A robot's hollow steel column has two service windows in its back, each 280 mm square, and behind them a counterweight runs up and down. This part closes one window so that neither hands nor dust get in. The column's back is 400 mm wide with outside corners of 20 mm radius, and its wall is 8 mm thick. From the window's centre, M6 threads lie at 0 and 168 mm to each side and at 0 and 162 mm up and down, eight in all. Nothing may stand out on the inside. The yearly need is 400.

A flat sheet is enough here: the column's back is flat, and the panel only has to keep hands and dust out. It is 2 mm DC01, laser-cut complete with its holes and painted white, and it weighs 2 kg, so one person can hold it while starting the screws.

At 360 x 352 mm it just fills the flat between the column's rounded corners and laps the window by 40 mm at the sides and 36 above and below. The eight 6.6 mm holes are at most 168 mm apart, which holds thin sheet down along its whole edge. M6 x 10 screws pass 2 mm of panel and 8 mm of wall, and end flush inside. The corners are rounded to 3 mm.

CAD program (build123d, mm):

```python
"""Rear panel."""

import math
from build123d import *

PANEL_W = 360
PANEL_H = 352
PANEL_T = 2
PANEL_SCREW_X = 168
PANEL_SCREW_Z = 162
CLEAR = {4: 4.5, 5: 5.5, 6: 6.6, 8: 9, 10: 11, 12: 13.5, 16: 17.5, 20: 22}


def row(pitch, count):
    return [(k - (count - 1) / 2) * pitch for k in range(count)]


def outline(corners):
    """A face through corners (x, y) or (x, y, radius)."""
    points, ends, edges = [Vector(*c[:2]) for c in corners], [], []
    for k, (p, corner) in enumerate(zip(points, corners)):
        a, b = (points[k - 1] - p).normalized(), (points[(k + 1) % len(points)] - p).normalized()
        r, half = corner[2] if len(corner) > 2 else 0, math.radians(a.get_angle(b)) / 2
        ends.append((p + a * r / math.tan(half), p + b * r / math.tan(half)))
        if r:
            edges.append(Edge.make_three_point_arc(ends[-1][0], p + (a + b).normalized() * (r / math.sin(half) - r), ends[-1][1]))
    edges += [Edge.make_line(p[1], q[0]) for p, q in zip(ends, ends[1:] + ends[:1]) if (p[1] - q[0]).length > 1e-6]
    face = Face(Wire.combine(edges)[0])
    return face if face.normal_at().Z > 0 else -face


def rect(x0, x1, y0, y1, r=0):
    return outline([(x0, y0, r), (x1, y0, r), (x1, y1, r), (x0, y1, r)])


def holes(points, d):
    """Through holes along z in the part being built."""
    with Locations(*points):
        Hole(d / 2)


def panel_screws(z=0):
    return [(x, z + dz) for x in row(PANEL_SCREW_X, 3) for dz in row(PANEL_SCREW_Z, 3) if x or dz]


with BuildPart() as panel:
    extrude(rect(-PANEL_W / 2, PANEL_W / 2, -PANEL_H / 2, PANEL_H / 2, 3), PANEL_T)
    holes(panel_screws(), CLEAR[6])

result = panel.part
```
